- Lower surface of the short starboard wing tip that turns with a fan pod.
- Datum: the tilt axis; x outboard from the aircraft's centre line.
- Section at x = 2,016: from 266 mm ahead of the axis to 393 behind, 86 thick. At x = 2,166: 206 ahead, 406 behind, 80 thick. 3% camber, 1.3° nose up; the mean line crosses 5 mm above the tilt axis at x = 2,016, and 3 mm above it at 2,166.
- The fixed wing ends at x = 2,011. Full thrust moves the tip's nose 2.7 mm toward it.
- The pod's axis is at x = 2,333. Its cowl has 167 mm radius at most and ends 255 mm behind the tilt axis. From 210 mm behind the tilt axis, where the cowl narrows, the tip ends 150 mm from the pod's axis.
- Ribs at x = 2,017.5 and 2,131.5; a closing plate at 2,180 along that free end. The upper skin meets this one at both edges.
- Air load about 150 N; rain.
- 12 a year.

With ribs 114 mm apart, 150 N of air load is small, and 0.6 mm 5052-H32 is enough. The alloy takes the double curve at the pod, and its edges can be welded to the upper skin. The blank is laser-cut, formed and trimmed.

The inner edge is straight and stands at x = 2,016. That leaves 5 mm to the fixed wing, so 2.3 mm remains when full thrust bends the tip.

Toward the pod the skin flares over its last 26 mm and turns about 5 mm along the cowl. This covers the joint and avoids a sharp corner in the airflow. The flare fades out 200 mm behind the tilt axis, before the cowl ends. Its edge stays 0.6 mm off the cowl, or 1.8 mm at the nose, for a bed of sealant, which takes up forming errors in both. Further aft the skin runs on to the tip's free end.

The model, in build123d:

```python
"""Wing tip lower skin starboard. x points to port, so outboard is -x here; y runs aft, z up, and the tilt axis lies at y = 3035, z = 0."""

import math
from functools import cache
from build123d import *

Y = Vector(0, 1, 0)
SKIN = 0.6
BOND = 0.1  # bond line
POD_R, POD_PIVOT = 167, 250  # lengths along a pod count from its lip
BARREL = (116, 350)  # the straight part of the cowl
LIP_END, COWL_END = (148, 4), (134, 502)  # radius and place where the cowl's arcs end
CAMBER = 0.03
TIP_GAP = 5  # between a wing and the tip that tilts with the pod; full thrust bends the tip's nose 2.7 into it
WINGS = {"canard": dict(pod=(1416, 1046, POD_R), dihedral=0, incidence=1.5, lift=0, root=(450, 590, 1172, 80), seam=(1072, 807, 1246, 61)),
         "wing": dict(pod=(2333, 3035, 452), dihedral=3.2, incidence=1.3, lift=5, root=(920, 2328, 3338, 130), seam=(2011, 2767, 3428, 86))}
FIN = dict(root=(0, 3421, 3749, 28), seam=(413, 3708, 3886, 15))
FILLETS = {"canard": (70, 40), "wing": (130, 45), "fin": (22, 14), "tip": (26, 14)}  # how far a blend reaches along the wing and up the wall
SEALANT = 0.6  # under the edge of a blend
TIP_END = 150  # from the pod's axis to the free end of a tip, behind the cowl


def mirrored(port, about=Plane.YZ):
    with BuildPart() as starboard:
        add(mirror(port, about, mode=Mode.PRIVATE))
    return starboard.part


def between(a, b, f):
    return tuple(p + (q - p) * f for p, q in zip(a, b))


def steps(a, b, count):
    return [a + (b - a) * k / count for k in range(count + 1)]


def solve(f, a, b):
    """Where f changes its sign between a and b."""
    p, q = f(a), f(b)
    for _ in range(60):
        m = b - q * (b - a) / (q - p)
        r = f(m)
        if abs(r) < 1e-5:
            break
        a, p = (b, q) if r * q < 0 else (a, p / 2)
        b, q = m, r
    return m


def curve(points):
    return Edge.make_spline(list(points), parameters=list(range(len(points))))


def lofted(*runs):
    """A solid lofted through runs of bands; a band is two rows of points, joined at their ends."""
    pairs = [[(curve(a), curve(b)) for a, b in run] for run in runs]
    faces = [Face.make_surface_from_curves(*pairs[k][k]) for k in (0, -1)]
    for run in pairs:
        faces += Shell.make_loft([Wire([a, Edge.make_line(a @ 1, b @ 1), b, Edge.make_line(b @ 0, a @ 0)]) for a, b in run]).faces()
    return Solid(Shell(faces))


CHORD_POINTS = [(1 - math.cos(a)) / (1 - math.cos(2.2)) for a in steps(0, 2.2, 24)]


def foil(u):
    """Half the thickness of a wing of thickness 1, at the share u of its chord."""
    return 1.13 * math.sqrt(u) * (1 - u) * (1 + 0.42 * u)


def wing_section(name, x):
    w = FIN if name == "fin" else WINGS[name]
    return between(w["root"], w["seam"], (x - w["root"][0]) / (w["seam"][0] - w["root"][0]))[1:]


def foil_point(name, end, u, side):
    """A point of the section at the root or the seam. The mean line crosses the tilt axis at the height lift above it."""
    x, front, back, thick = (FIN if name == "fin" else WINGS[name])[end]
    y, z = front + (back - front) * u, side * (thick * foil(u) + BOND / 2)
    if name != "fin":
        axis_y = WINGS[name]["pod"][1]
        p = (axis_y - front) / (back - front)
        z += WINGS[name]["lift"] + 4 * CAMBER * (back - front) * (u * (1 - u) - p * (1 - p)) - (y - axis_y) * math.tan(math.radians(WINGS[name]["incidence"]))
    return Vector(x, y, z)


def wing_point(name, x, u, side):
    """The inside of the upper (side 1) or lower skin at x, in the wing's plane."""
    a, b = (foil_point(name, end, u, side) for end in ("root", "seam"))
    return a + (b - a) * ((x - a.X) / (b.X - a.X))


def wing_normal(name, x, u, side):
    a, b = (wing_point(name, x, min(max(math.sqrt(u) + d, 0), 1) ** 2, side) for d in (-0.001, 0.001))
    return (wing_point(name, x + 1, u, side) - wing_point(name, x, u, side)).cross(b - a).normalized() * side


def wing_skin_bands(name, side, x_free, x_in, wall, on_wing, on_wall, fade=1.0, rise=0.0, thickness=SKIN):
    """Bands of a skin that runs from its square end x_free toward x_in, and flares into a wall; wall(p) gives its nearest point and normal."""
    way, columns = math.copysign(1, x_free - x_in), []
    for u in CHORD_POINTS:
        n = wing_normal(name, x_free, u, side) if u else Vector(0, -1, 0)
        height = lambda p: (lambda q, m: (p - q).dot(m) - SEALANT * (3 if u < 0.005 else 1) + thickness * min(n.dot(m), 0))(*wall(p))
        x = solve(lambda x: height(wing_point(name, x, u, side)), x_in, x_free)
        corner, start = (wing_point(name, x + way * d, u, side) for d in (0, on_wing))
        m = wall(corner)[1]
        ease = max(side * m.Z, 0) ** 2
        foot = corner + (n - m * n.dot(m)).normalized() * on_wall * (0.3 + 0.7 * ease) * max(1 - (u / fade) ** 4, 0) * (math.tanh(u / rise) if rise else 1)
        foot -= wall(foot)[1] * height(foot)
        knee = corner + (start - corner) * (0.36 - 0.3 * ease)
        flare = [start * (1 - f) ** 2 + knee * (2 * f * (1 - f)) + foot * f * f for f in steps(0, 1, 6)]
        columns.append([wing_point(name, x_free, u, side), *flare])
    rows = list(zip(*columns))

    def band(k):
        near = lambda items, i: (items[max(i - 1, 0)], items[min(i + 1, len(items) - 1)])
        spans = [b - a for a, b in zip(*(rows[:2] if k < 2 else near(rows, k)))]
        normals = [span.cross(Vector(near(rows[k], i)[1]) - near(rows[k], i)[0]).normalized() * (-way * side) for i, span in enumerate(spans)]
        if k == 0:
            normals = [Vector(0, n.Y, n.Z) / (1 - n.X ** 2) for n in normals]
        return [[p + n * out for p, n in zip(rows[k], normals)] for out in (0, thickness)]
    bands = [band(k) for k in range(len(rows))]
    return [bands[:2], bands[1:]]


def cowl_radius(s):
    """The outside of a pod: two arcs that run tangent into the barrel."""
    start, (r, end) = (BARREL[0], LIP_END) if s < POD_PIVOT else (BARREL[1], COWL_END)
    arc = ((end - start) ** 2 + (POD_R - r) ** 2) / (2 * (POD_R - r))
    return POD_R - arc + math.sqrt(arc ** 2 - (max(BARREL[0] - s, s - BARREL[1], 0)) ** 2)


def cowl_wall(name):
    """A pod as a wall, in its wing's plane."""
    x, y, _ = WINGS[name]["pod"]

    def wall(p):
        radius = lambda s: max(cowl_radius(min(s, COWL_END[1])), TIP_END if name == "wing" else 0)
        s, out = p.Y - y + POD_PIVOT, Vector(p.X - x, 0, p.Z).normalized()
        return Vector(x, p.Y, 0) + out * radius(s), (out + Y * (radius(s - 0.5) - radius(s + 0.5))).normalized()
    return wall


def tip_bands(name, side):
    x_free, (pod_x, pod_y, _) = WINGS[name]["seam"][0] + TIP_GAP, WINGS[name]["pod"]
    front, back, _ = wing_section(name, pod_x - POD_R)
    return wing_skin_bands(name, side, x_free, pod_x - 100, cowl_wall(name), *FILLETS["tip"], fade=min((pod_y - POD_PIVOT + 450 - front) / (back - front), 1))


def skin(bands):
    with BuildPart() as piece:
        add(lofted(*bands))
    return piece.part


@cache
def make_wing_tip_lower_skin_port():
    return skin(tip_bands("wing", -1))


@cache
def make_wing_tip_lower_skin_starboard():
    return mirrored(make_wing_tip_lower_skin_port())


result = make_wing_tip_lower_skin_starboard()
```
